A portable monitor of 1.08 kg hangs by magnets on this head, at the top of a folding stand. From the tilt axis, the mount's centre is 100 mm up on a face 5 mm forward. Round it lie eight magnets, 20 × 2 mm, on a 60 mm circle, backed by a steel ring 78 mm outside, 42 inside and 1.5 thick; a 1 mm pad covers them, and a 38 mm centring cone sits in the middle. An M4 ball plunger 9 mm long stands 70 mm below the centre, 0.1 mm under the pad's face. The arm's neck is 54 mm wide with a 5 mm radius; a knurled shaft head, 6.08 × 12 mm, holds it from each side, under a 7 mm plug 2.4 mm long. The arm is 87 mm wide, and the head folds face down onto it and must be easy to lift again. It should match matt silver laptops; 20,000 a year.

An extrusion in 6061-T6, sawn to 87 mm, milled, bored and anodised, gives the knuckle, the taper and the thin plate in one profile.

The plate is 5 mm thick at the magnets. A ring groove 3.7 mm deep takes the steel ring with the magnets on it and leaves 1.3 mm behind. Shallow scallops in the groove's walls place the magnets about 3 mm apart, and they end 0.2 mm below the face, so the pad lies flat. A tapped M3 hole in the middle holds the cone.

Toward the hinge the plate thickens to 10 mm. At the plunger it is 8.3 mm, enough for the 8.1 mm of body that sits in it.

A fork 55 mm wide and 23 mm deep, 18 of it beyond the tilt axis, takes the neck, and its 16 mm ears hold the shafts in 6 mm bores. The tip is undercut from the face to 1.5 mm, so that a finger gets under the folded head.

The model, in CadQuery:

```python
"""Head. Carries the magnets on their shunt, round the cone on which the display turns."""

import cadquery as cq

CORNER_R = 2.8  # milled inside corners
ARM_W = 87
SIDE_GAP = 0.5
DIE_R = 0.4
KNUCKLE_R = 5
TONGUE_W = 54
HEAD_L, HEAD_T, HEAD_R, HEEL_L, TAPER_L, FORK_L = 100, 5, 12, 16, 42, 18
GRIP_L, GRIP_T = 5, 1.5  # the head's tip is undercut, for a finger to unfold it
CSK_D = 3
RING_OD, RING_ID, RING_T, RING_PLAY = 78, 42, 1.5, 0.4
MAGNET_D, MAGNET_T, MAGNET_SINK, MAGNETS = 20, 2, 0.2, 8
DETENT_R = 70
DETENT_D = 4
BORE_D = 6
CAP_D = 7
CAP_L = 0.6
BARB_L = 1.8
FORK_W = TONGUE_W + 2 * SIDE_GAP
HEAD_TOP = HEAD_L + ARM_W / 2 + GRIP_L
MAGNET_R = (RING_OD + RING_ID) / 4
MAGNET_DEPTH = MAGNET_T + MAGNET_SINK


def extruded(section):
    """The head's section with the corner radii of an extrusion die."""
    arm = section.extrude(ARM_W / 2, both=True)
    # the knuckle's edges at z = 0 are tangent and stay as they are
    return arm.edges("|X").filter(lambda e: e.Center().z > 1).fillet(DIE_R)


def fork_cuts(width, axis):
    """The bores for the shafts and the seats for their caps, in both cheeks of a hinge's outer member."""
    bore = cq.Workplane("YZ").center(*axis).circle(BORE_D / 2).extrude(width / 2, both=True)
    seat = (
        cq.Workplane("YZ", origin=(width / 2, 0, 0))
        .center(*axis)
        .circle(CAP_D / 2)
        .extrude(-(CAP_L + BARB_L))
    )
    return bore.union(seat).union(seat.mirror("YZ"))


def head_section():
    r, back = KNUCKLE_R, HEAD_T - KNUCKLE_R
    return (
        cq.Workplane("YZ")
        .moveTo(-r, 0)
        .threePointArc((0, -r), (r, 0))
        .lineTo(r, HEEL_L)
        .lineTo(back, HEEL_L + TAPER_L)
        .lineTo(back, HEAD_TOP)
        .lineTo(back - GRIP_T, HEAD_TOP)
        .lineTo(-r, HEAD_TOP - GRIP_L)
        .close()
    )


def head_face():
    return cq.Workplane("XZ", origin=(0, -KNUCKLE_R, HEAD_L))


# round corners, and a fork for the upper arm's neck
outline = (
    head_face()
    .center(0, (HEAD_TOP - KNUCKLE_R) / 2 - HEAD_L)
    .rect(ARM_W, HEAD_TOP + KNUCKLE_R)
    .extrude(-2 * KNUCKLE_R)
    .edges("|Y")
    .edges(">Z")
    .fillet(HEAD_R)
)
fork = (
    head_face()
    .center(0, -HEAD_L)
    .rect(FORK_W, 2 * FORK_L)
    .extrude(-2 * KNUCKLE_R)
    .edges("|Y")
    .fillet(CORNER_R)
)

csk = head_face().circle(CSK_D / 2).extrude(-2 * KNUCKLE_R)
detent = head_face().center(0, -DETENT_R).circle(DETENT_D / 2).extrude(-2 * KNUCKLE_R)
ring = (
    head_face()
    .circle((RING_OD + RING_PLAY) / 2)
    .circle((RING_ID - RING_PLAY) / 2)
    .extrude(-MAGNET_DEPTH - RING_T)
)
magnets = (
    head_face()
    .polarArray(MAGNET_R, 0, 360, MAGNETS)
    .circle((MAGNET_D + RING_PLAY) / 2)
    .extrude(-MAGNET_DEPTH)
)

result = (
    extruded(head_section())
    .intersect(outline)
    .cut(fork)
    .cut(csk)
    .cut(detent)
    .cut(ring)
    .cut(magnets)
    .cut(fork_cuts(ARM_W, (0, 0)))
)
```
